Floor of a small quadcopter's body, carrying its electronics. Datum: the frame plate's top; x forward from the rotors' centre.

- Bolted to the plate by six M3 screws at x = -113, -66, 29, y = ±22.
- Speed controller: M3 on a 30.5 mm square at the centre, 5.5 up. Power board: holes at x = -122.5 and -51.5, y = ±14.5, 7.5 up. Shelf: (-106, ±22) and (42, ±16), 26.5 up.
- A capacitor, 10 x 16 mm, lies along x behind the controller, axis 6.7 up.
- A 1.5 mm cover drops on at z = 4: x = -135 to 72, at most 73 wide. M2 screws at (49, ±32.5).
- Rear: power connector, 16 x 8, 33.5 up, pulled by hand every flight; USB socket, 12 x 6, 18.5 up. Both are wired before the cover goes on.
- Leads pass out at the cover's foot: the motors' at (±34, ±34), the lamps' and the stereo camera's at the front, y = ±10. The tilting camera's cable leaves between these, 15 up, through a notch in the cover 15 mm wide and open below.
- The power board loses 3.6 W; air is drawn out below.
- 150 a year.

So many heights on one floor suit sintered PA12: each post is simply drawn to its board, and no tool is paid for.

The floor is 1.2 mm thick, with posts rising to the controller, power board and shelf. At the six frame screws it thickens to 2.5 mm. A shallow saddle beds the capacitor.

The connectors must be wired in the open, so they stand in a panel that belongs to the tray, not the cover. It is 29 mm wide and 7.6 thick. A 2 mm tongue on each side slides into the cover, which then shares the pull of the plug.

A lip 1.2 mm thick rises inside the cover's wall with 0.3 mm of play and locates it. Notches in this joint let the motor, lamp and camera leads out.

For cooling, three gaps on each side of the tail open under the cover's edge. They are 4 mm high and 80 mm long in total, which gives 320 mm² of outlet beside the power board.

The two lugs for the cover's M2 screws are 7.5 mm round and overlap the tray's wall by only 0.25 mm, so a web 12 mm wide and 4 high joins each to the wall. Without it, a lug would hang on a neck 2.5 mm wide. At 48 MPa and a lever of 3.5 mm that neck breaks at 2.5 x 4² / 6 x 48 / 3.5 = 91 N, while an M2 screw tightened to 0.1 N m pulls some 250 N, which the root must bear wherever the cover does not sit flat on the lug. A web no wider than the lug would break at 274 N, which leaves too little in hand; at 12 mm it bears 12 x 4² / 6 x 48 / 3.5 = 439 N.

The model, in CadQuery:

```python
"""Body tray. z = 0 lies 8.5 above the frame plate's top."""

import math
import cadquery as cq

CLEAR = {2: 2.4, 2.5: 2.9, 3: 3.4, 6: 6.4}  # clearance holes by thread
PILOT_D, PILOT_DEEP = 1.7, 5.6  # for 2.2 mm thread-forming screws in PA12
XT60_W = 16
XT60_H = 8
XT60_SCREWS = 10.5
MOTOR_X = 80
MOTOR_Y = 87
MOTORS = [(MOTOR_X, MOTOR_Y), (-MOTOR_X, -MOTOR_Y), (MOTOR_X, -MOTOR_Y), (-MOTOR_X, MOTOR_Y)]
FRAME_TOP = -8.5
SKIN = 1.5  # wall of the drone's sintered pieces
COVER_REAR = -135
COVER_HALF = 36.5
COVER_FOOT = -4.5
COVER_PLAN = [(COVER_REAR, 25, 8), (-119, 25, 9), (-112, 28, 9), (-68, 28, 12), (-42, COVER_HALF, 12), (35, COVER_HALF, 8), (42, 29, 8), (57, 29, 8)]
STEP_FRONT = 72
STEP_HALF = 20
COVER_LUGS = [(49, 32.5), (49, -32.5)]
LUG_WEB_W = 12  # joins each lug to the wall, against its screw's pull
SOCKET_Z, USB_Z = 25, 10
PANEL_HALF = 14.5
PANEL_TOP = 31
PANEL_TONGUE = (2, 4)
TRAY_FLOOR, TRAY_PAD, TRAY_WINDOW = -7.3, -6, ((-28, 30), (-10, 10))
TAIL_VENTS, TAIL_VENT_Y = [(-102, -88), (-85, -71), (-61, -49)], 22  # the rear rotors draw air from the roof's vents over radio and power board, and out here
STACK = [(x, y) for x in (-15.25, 15.25) for y in (-15.25, 15.25)]
STACK_Z = -3
CAPACITOR_D = 10
CAPACITOR_L = 16
CAPACITOR_X = -30
CAPACITOR_Z = -1.8
SADDLE = (12, 11, 2.5)  # the capacitor is bedded in it with silicone
POWER_AT = (-87, 0, -1)
POWER_HOLES = [(x, y) for x in (-35.5, 35.5) for y in (-14.5, 14.5)]
SHELF_POSTS = [(-106, 22), (-106, -22), (42, 16), (42, -16)]
SHELF_Z = 18
CRADLE_SCREWS = [(x, y) for x in (-113, -66, 29) for y in (-22, 22)]
SOCKET_PILOT = 7.6


def outline(corners, z):
    """A closed wire at height z through corners (x, y, radius)."""
    points = [cq.Vector(x, y, 0) for x, y, _ in corners]
    path = cq.Workplane("XY", origin=(0, 0, z))
    for k, (here, (_, _, radius)) in enumerate(zip(points, corners)):
        back = (points[k - 1] - here).normalized()
        on = (points[(k + 1) % len(points)] - here).normalized()
        half = back.getAngle(on) / 2
        reach, crown = radius / math.tan(half), radius / math.sin(half) - radius
        start = here + back * reach
        middle = here + (back + on).normalized() * crown
        end = here + on * reach
        path = path.lineTo(start.x, start.y) if k else path.moveTo(start.x, start.y)
        path = path.threePointArc((middle.x, middle.y), (end.x, end.y))
    return path.close()


def both_sides(corners):
    """The corners' mirror images across the first axis, then the corners."""
    return [*((x, -y, r) for x, y, r in corners), *reversed(corners)]


def block(x, y, z):
    return cq.Workplane("XY", origin=(min(x), min(y), min(z))).box(
        abs(x[1] - x[0]), abs(y[1] - y[0]), abs(z[1] - z[0]), centered=False
    )


def posts(places, d, z0, z1):
    return cq.Workplane("XY", origin=(0, 0, z0)).pushPoints(places).circle(d / 2).extrude(z1 - z0)


def oblong(x, y, z, radius):
    return block(x, y, z).edges("|Z").fillet(radius)


def body_prism(inset, z0, z1):
    plan = outline(both_sides(COVER_PLAN), z0)
    if inset:
        plan = plan.offset2D(-inset)
    step = oblong((40, STEP_FRONT - inset), (inset - STEP_HALF, STEP_HALF - inset), (z0, z1), 5 - inset)
    return plan.extrude(z1 - z0).union(step)


def wire_notches(body):
    """Where the motor, lamp and camera leads pass the joint of tray and cover."""
    ways = [((math.copysign(34, x), math.copysign(34, y), -4), (x, y, 0)) for x, y in MOTORS]
    ways += [((STEP_FRONT - 2, y, -3.5), (1, 0, 0)) for y in (-10, 10)]
    for origin, way in ways:
        body = body.cut(cq.Workplane(cq.Plane(origin=origin, normal=way)).circle(3).extrude(7, both=True))
    return body


def socket_panel():
    """The panel of the pack's and the USB socket, with a tongue on each side that takes the plugs' pull into the cover."""
    z = (FRAME_TOP, PANEL_TOP)
    panel_x = (COVER_REAR, COVER_REAR + SOCKET_PILOT)
    tongue_x = (COVER_REAR + PANEL_TONGUE[0], COVER_REAR + PANEL_TONGUE[1])
    return block(panel_x, (-PANEL_HALF, PANEL_HALF), z).union(
        block(tongue_x, (-PANEL_HALF - 2, PANEL_HALF + 2), z)
    )


def make_body_tray():
    lip = body_prism(SKIN + 0.3, COVER_FOOT - 1, COVER_FOOT + 2)
    lug_x, lug_y = COVER_LUGS[0]
    power_posts = [(POWER_AT[0] + x, y) for x, y in POWER_HOLES]
    panel_x = (COVER_REAR, COVER_REAR + SOCKET_PILOT)

    tray = (
        body_prism(0, FRAME_TOP, COVER_FOOT)
        .union(lip)
        .union(block((lug_x - LUG_WEB_W / 2, lug_x + LUG_WEB_W / 2), (-lug_y, lug_y), (FRAME_TOP, COVER_FOOT)))  # both lugs' webs; the next cut clears the room between them
        .cut(body_prism(2 * SKIN, TRAY_FLOOR, 0))
        .cut(oblong(*TRAY_WINDOW, (FRAME_TOP, TRAY_FLOOR), 4))
    )
    for vent in TAIL_VENTS:
        for side in (1, -1):
            tray = tray.cut(block(vent, (side * TAIL_VENT_Y, side * COVER_HALF), (FRAME_TOP, COVER_FOOT)))

    saddle = cq.Workplane("XY", origin=(CAPACITOR_X - CAPACITOR_L / 2, 0, TRAY_FLOOR)).box(
        *SADDLE, centered=(True, True, False)
    )
    capacitor = (
        cq.Workplane("YZ", origin=(CAPACITOR_X, 0, CAPACITOR_Z)).circle(CAPACITOR_D / 2).extrude(-CAPACITOR_L)
    )
    tray = (
        tray.union(posts(COVER_LUGS, 7.5, FRAME_TOP, COVER_FOOT))
        .union(posts(CRADLE_SCREWS, 7.5, FRAME_TOP, TRAY_PAD))
        .cut(posts(CRADLE_SCREWS, 7.5, TRAY_PAD, 0))
        .union(posts(STACK, 7.5, FRAME_TOP, STACK_Z))
        .union(posts(power_posts, 5, FRAME_TOP, POWER_AT[2]))
        .union(posts(SHELF_POSTS, 5.4, FRAME_TOP, SHELF_Z))
        .union(saddle)
        .cut(capacitor)
    )

    socket_screws = (
        cq.Workplane("YZ", origin=(COVER_REAR, 0, SOCKET_Z))
        .pushPoints([(-XT60_SCREWS, 0), (XT60_SCREWS, 0)])
        .circle(PILOT_D / 2)
        .extrude(SOCKET_PILOT)
    )
    tray = (
        tray.union(socket_panel())
        .cut(block(panel_x, (-XT60_W / 2 - 0.2, XT60_W / 2 + 0.2), (SOCKET_Z - XT60_H / 2 - 0.2, SOCKET_Z + XT60_H / 2 + 0.2)))
        .cut(block(panel_x, (-6.2, 6.2), (USB_Z - 3.2, USB_Z + 3.2)))
        .cut(socket_screws)
        .union(block((STEP_FRONT - 2 * SKIN, STEP_FRONT), (-7.2, 7.2), (COVER_FOOT, 4)))  # shuts the cover's notch under the camera's cable
    )
    return (
        wire_notches(tray)
        .cut(posts(COVER_LUGS, 3, FRAME_TOP, COVER_FOOT))
        .cut(posts(CRADLE_SCREWS, CLEAR[3], FRAME_TOP, TRAY_PAD))
        .cut(posts(STACK, 4, FRAME_TOP, STACK_Z))
        .cut(posts(power_posts, PILOT_D, POWER_AT[2] - PILOT_DEEP, POWER_AT[2]))
        .cut(posts(SHELF_POSTS, PILOT_D, SHELF_Z - PILOT_DEEP, SHELF_Z))
    )


result = make_body_tray()
```
